A lift-out carrier of 0.9 kg sits in a buoy's pipe on two horizontal stubs, 33.4 mm in diameter, that point at each other across the bore. Its saddle is a clamped pack, 40 mm wide. You design the outermost layer at each end, which rests on the stub and takes the clamping nuts: 100 a year.

The pack's outer face, where your part begins, is 39 mm from the pipe's axis and may come out at up to 41 mm. Nothing may go beyond a 50 mm radius, or the carrier jams in a tight pipe. The stub's tip is 36 mm from the axis.

Measure heights from a datum 0.8 mm below the stub's centreline. Two M4 studs come through at 26 mm up, 8 mm either side of centre, and end 48.5 mm from the axis. Each carries a washer 9 × 0.8 mm and a lock nut 7 mm across flats and 5 mm high. It's damp in there.

The load is only a few newtons; the room decides the shape. I rout the part from 6 mm HDPE, 40 mm wide and 35 mm high, with a half-round notch of 35 mm diameter. Its crown rests on the stub's top, and the extra width lets the saddle drop on easily.

With the part's face at 45 mm, a nut on the surface would reach 50.8 mm from the axis, outside the limit. I sink each washer and nut in a pocket 12 mm across and 4.5 mm deep, which brings the nut back to 46.3 mm. If the pack's face comes out at 41 mm, the nut ends 48.3 mm out; with the studs 8 mm off centre, its corners then lie at most 49.8 mm from the axis, only just inside. The 1.5 mm floor is backed by the pack, so it is squeezed and not bent.

The side edges are the other tight spot. If the pack's face comes out at 41 mm, square corners at (47, 20) lie 51.1 mm from the axis. A 4 mm bevel moves the outermost point to (47, 16), at 49.6 mm. The upper corners are rounded to 4 mm.

The part in CadQuery (millimetres):

```python
"""End cheek, drawn lying on the pack's face: X runs across the saddle, Y is the height above the datum, and Z points outward to the pipe's wall.
Its pockets and bevels keep nuts and corners inside the narrowest bore, with the pack at its thickest."""

import cadquery as cq

SHEET = 6  # HDPE sheet
SLED_R = 4
SADDLE_NOTCH_D = 35
CHEEK_W = 40
CHEEK_L = 35
END_BEVEL = 4
STUD_HOLE = 4.5
STUD_Y = 8
STUD_Z = 26
NUT_POCKET_D = 12
NUT_POCKET_DEPTH = 4.5
PLATE_STUDS = [(y, STUD_Z) for y in (-STUD_Y, STUD_Y)]

notch = cq.Workplane("XY").circle(SADDLE_NOTCH_D / 2).extrude(SHEET)
bevels = (
    cq.Workplane("XZ")
    .pushPoints([(-CHEEK_W / 2, SHEET), (CHEEK_W / 2, SHEET)])
    .polygon(4, 2 * END_BEVEL)
    .extrude(-CHEEK_L)
)

cheek = (
    cq.Workplane("XY")
    .box(CHEEK_W, CHEEK_L, SHEET, centered=(True, False, False))
    .edges("|Z and >Y")
    .fillet(SLED_R)
    .cut(notch)
    .faces(">Z")
    .workplane(origin=(0, 0, SHEET))
    .pushPoints(PLATE_STUDS)
    .cboreHole(STUD_HOLE, NUT_POCKET_D, NUT_POCKET_DEPTH)
    .cut(bevels)
)

result = cheek
```
